Two of these beams span a vegetable bed and join the sides of a robot. A deck lies on top; tools and brackets hang below. 40 are needed a year.

Positions are along the beam from its middle:
- Ends: a 20.1 mm square spigot, 30 mm long, enters each end from a shoulder at ±710. An M6 bolt crosses it level at ±695.
- Vertical M8 bolts at ±131 and ±281, clamping the deck above and tool carriers and ties below.
- Vertical M6 bolts at ±18, ±602 and ±638, for deck and brackets.
- Each vertical bolt runs in a sleeve that keeps its squeeze off the beam: 13 mm outside for M8, 10 mm for M6. The side of entry is free.
- Load: 87.5 N down at each of ±131, and 150 N spread along the beam. Allow three times this for jolts. Take the supports at ±760.
- Height: 30 mm at most, to keep clear of the crop.

A square tube gives the deck and the hung parts flat faces and fits the square spigots. At 25.4 mm with a 2.4 mm wall its inside is 20.6 mm, leaving 0.25 mm a side round the spigot. It is sawn to 1,420 mm, shoulder to shoulder, and drilled.

The bolts at ±131 sit where bending is near its greatest: 87.5 x 0.629 + 28 = 83 N m. With the bolt's 9 mm passage taken out of both walls, the section modulus is about 1,010 mm³. That gives 82 MPa, or 246 MPa in a threefold jolt. S235 could yield, so the tube is S355.

The holes follow the same bending. The upper wall is in compression, so it takes the 13 and 10 mm openings, which the sleeves fill again wherever a bolt is used. The lower wall is in tension and keeps only 9 and 6.6 mm bolt holes.

Both beams are drilled alike, so there is one piece to make and stock.

CAD program (CadQuery, mm):

```python
"""Cross tube."""

import cadquery as cq

CLEAR = {3: 3.4, 4: 4.5, 5: 5.5, 6: 6.6, 8: 9}
TRACK = 1520
SQUARE = 25.4
CROSS_WALL = 2.4
SQUARE_R = 3
CRUSH_HOLE = {6: 10, 8: 13}
SADDLE_L = 50
SPIGOT_L = 30
CROSS_L = TRACK - 2 * SADDLE_L
KNOB_XS = (-281, -131, 131, 281)
STOP_X = 620
BRACKET_BOLT_X = 18  # either side of the middle of a camera or stop bracket
DECK_BOLT_XS = [a * STOP_X + b * BRACKET_BOLT_X for a in (-1, 1) for b in (-1, 1)]
CROSS_BOLTS = [(x, 8) for x in KNOB_XS] + [(x, 6) for x in (*DECK_BOLT_XS, -BRACKET_BOLT_X, BRACKET_BOLT_X)]


def square_bar(size, radius):
    return cq.Workplane("XY").box(CROSS_L, size, size).edges("|X").fillet(radius)


tube = square_bar(SQUARE, SQUARE_R).cut(square_bar(SQUARE - 2 * CROSS_WALL, SQUARE_R - CROSS_WALL))

for x, bolt in CROSS_BOLTS:
    at_bolt = cq.Workplane("XY", origin=(x, 0, 0))
    tube = tube.cut(at_bolt.circle(CLEAR[bolt] / 2).extrude(-SQUARE))
    tube = tube.cut(at_bolt.circle(CRUSH_HOLE[bolt] / 2).extrude(SQUARE))

spigot_holes = (
    cq.Workplane("XZ")
    .pushPoints([(a * (CROSS_L - SPIGOT_L) / 2, 0) for a in (-1, 1)])
    .circle(CLEAR[6] / 2)
    .extrude(SQUARE, both=True)
)

result = tube.cut(spigot_holes)
```
